Inside a walking wooden horse, this shaft turns at 32 rpm and works the thighs. Measure along it from the horse's middle plane, left positive. It runs in two plain bushes of 3.05 bore, whose outer faces lie at +1.55 and −9.95. A belt wheel 8.4 wide, with a D bore for a 3 mm shaft 2.5 across its flat, fills +1.7 to +10.1; its bore has a 0.35 chamfer at the mouth. A crank 4.5 thick with a 3.03 bore sits outside +10.1 and another outside −10.1, each with a set screw 1.75 from its inner face, both in line with the wheel's flat. Torque reaches 85 mN m. If a leg is held, its rod pulls with up to 21 N at 14.1 either side, and several times that for a moment near dead centre. 500 a year, indoors.

The bores fix the diameter at 3 mm, so strength has to come from the material. On the left the rod pulls 12 mm outside the point where the flat begins: 21 N x 12 mm = 252 N mm, about 125 MPa on the D section. Four times that, near dead centre, would bend free-cutting brass, so I take 42CrMo4 alloy steel, quenched and tempered. It yields at about 900 MPa, against 4 x 125 = 500 MPa here; soft-annealed bar could bend too.

The shaft is 29 mm long and ends 0.1 short of the cranks' outer faces. It is turned to length with 0.3 chamfers, then two flats are milled in line, so both cranks take their angle from one setting. The left flat starts at +2.05. The wheel's chamfered bore seats on that step, which places it 0.15 from the bush without a gauge. The right flat starts at −10.1, so the surface stays round in both bushes.

CAD program (build123d, mm):

```python
"""Body shaft."""

from build123d import *

POST_T = 10
WHEEL_W = 8.4
SHAFT_D = 3
SHAFT_FLAT = 2.5
BODY_SHAFT_END = 14.5
WHEEL_LEAD_IN = 0.35  # the chamfer of a wheel's bore, which seats on the end of its shaft's flat
BUSH_FLANGE_T = 0.75
END_PLAY = 0.15
CRANK_IN = (POST_T + WHEEL_W) / 2 + BUSH_FLANGE_T + END_PLAY
WHEEL_STOP = CRANK_IN - WHEEL_W + WHEEL_LEAD_IN
BREAK = 0.3  # chamfer of turned ends
end = BODY_SHAFT_END

with BuildPart() as shaft:
    Cylinder(SHAFT_D / 2, 2 * end)
    chamfer(shaft.edges().filter_by(GeomType.CIRCLE), BREAK)
    for start, way in ((WHEEL_STOP, Align.MIN), (-CRANK_IN, Align.MAX)):
        with Locations((SHAFT_FLAT - SHAFT_D / 2, 0, start)):
            Box(SHAFT_D, SHAFT_D, 2 * end, align=(Align.MIN, Align.CENTER, way), mode=Mode.SUBTRACT)

result = shaft.part
```
